The snare switch of a marching drum needs a fixed base on the shell, on which a lever turns and a slide runs up and down.

Datum: the height of the lever's pivot, on the slide's centreline.

- The shell is a cylinder 353.4 mm across with its axis vertical. M4 screws come through it from inside, 48 mm below and 64 mm above the datum.
- The slide runs on two shouldered pins, 12 mm below and 20 mm above; the lever's pin is 20.6 mm to the left, seen from outside the drum. All have 3 mm tails, with set heads 1.2 mm high behind.
- The running face is 8.6 mm off the shell. The slide is 18 mm wide, and its lower end comes down to 31.1 mm below the datum.
- Snare pull through the lever's pin: up to about 95 N.
- Visible, and out in the rain; 3,000 a year.

A raised strip with a foot at each end gives the slide its running face and leaves room behind for the pins. I cut it from 2 mm DC01 steel, joggle it at 45 degrees and chrome it.

The middle stands 6.6 mm clear of the shell, which puts its outer face at 8.6 mm and passes the 1.2 mm set heads easily. Its flat begins just below the slide's lowest point, so the slide never runs off onto a bend. The strip is 18 mm wide, like the slide, with one ear reaching out to the lever's pin. The pin holes are 3.2 mm.

The feet have 5.4 mm holes for self-clinching M4 nuts, so the screws from inside need no loose nut. Each hole has 7 mm to the foot's end, which such a nut needs so that the edge doesn't bulge.

CAD program (CadQuery, mm):

```python
"""Strainer base. x runs up the shell from the datum, y toward the lever's pin, z outward from the shell's surface."""

from math import radians, sin, tan
import cadquery as cq

SHEET, SHEET_BEND = 2, 2
CLAMP_FACE = 12.6  # from the shell to the outside of three stacked sheets: this base, the slide and the piece that clamps the snares
CLINCH_HOLE = 5.4
STRAINER_WIDE = 18
BASE_WEB = (-32, 48)
BASE_SCREWS = (-48, 64)
BASE_TOE = 7
CRANK = 12
PAST_CENTRE = 25
EYE_R = 5.5
HUB_R = 6.5
GUIDES = (-12, 20)
TAB_OUT = 31
RIVET_TAIL = 3
BASE_BACK = CLAMP_FACE - 3 * SHEET
PIVOT = STRAINER_WIDE / 2 + HUB_R + CRANK * sin(radians(PAST_CENTRE))  # shut, the lever's crank meets the slide
RIVET_HOLE, BASE_RIVETS = RIVET_TAIL + 0.2, [(0, PIVOT), *[(x, 0) for x in GUIDES]]


def bends(part, *heights):
    """The sheet's bend lines at the given heights, without its ends."""
    return part.edges("|Y").filter(
        lambda e: BASE_SCREWS[0] < e.Center().x < BASE_SCREWS[1]
        and any(abs(e.Center().z - z) < 1e-4 for z in heights)
    )


def folded_strip(wide):
    """The base's sheet, stepped up 45 degrees to the web."""
    (low, high), top = BASE_WEB, BASE_BACK + SHEET
    start, end = BASE_SCREWS[0] - BASE_TOE, BASE_SCREWS[1] + BASE_TOE
    shift = SHEET * tan(radians(22.5))
    part = (
        cq.Workplane("XZ")
        .polyline([
            (start, 0), (low - BASE_BACK, 0), (low, BASE_BACK),
            (high, BASE_BACK), (high + BASE_BACK, 0), (end, 0),
            (end, SHEET), (high + BASE_BACK + shift, SHEET), (high + shift, top),
            (low - shift, top), (low - BASE_BACK - shift, SHEET), (start, SHEET),
        ])
        .close()
        .extrude(wide / 2, both=True)
    )
    part = bends(part, 0, top).fillet(SHEET_BEND + SHEET)
    return bends(part, SHEET, BASE_BACK).fillet(SHEET_BEND)


def eared(low, high, ear, r):
    """A strip with an ear toward the lever."""
    half, tip = STRAINER_WIDE / 2, PIVOT + EYE_R + 0.5
    side = EYE_R + 0.5
    tab = (
        cq.Workplane("XY")
        .moveTo(ear, tip / 2)
        .rect(2 * side, tip)
        .extrude(TAB_OUT)
        .edges("|Z and >Y")
        .fillet(EYE_R)
    )
    return (
        cq.Workplane("XY")
        .moveTo((low + high) / 2, 0)
        .rect(high - low, STRAINER_WIDE)
        .extrude(TAB_OUT)
        .edges("|Z")
        .fillet(r)
        .union(tab)
        .edges("|Z")
        .edges(cq.selectors.BoxSelector((ear - side - 1, half - 1, 0), (ear + side + 1, half + 1, TAB_OUT)))
        .fillet(2)
    )


base = (
    eared(BASE_SCREWS[0] - BASE_TOE, BASE_SCREWS[1] + BASE_TOE, 0, 3)
    .intersect(folded_strip(4 * PIVOT))
    .faces(">Z")
    .workplane(origin=(0, 0, 0))
    .pushPoints(BASE_RIVETS)
    .hole(RIVET_HOLE)
    .pushPoints([(x, 0) for x in BASE_SCREWS])
    .hole(CLINCH_HOLE)
)

result = base
```
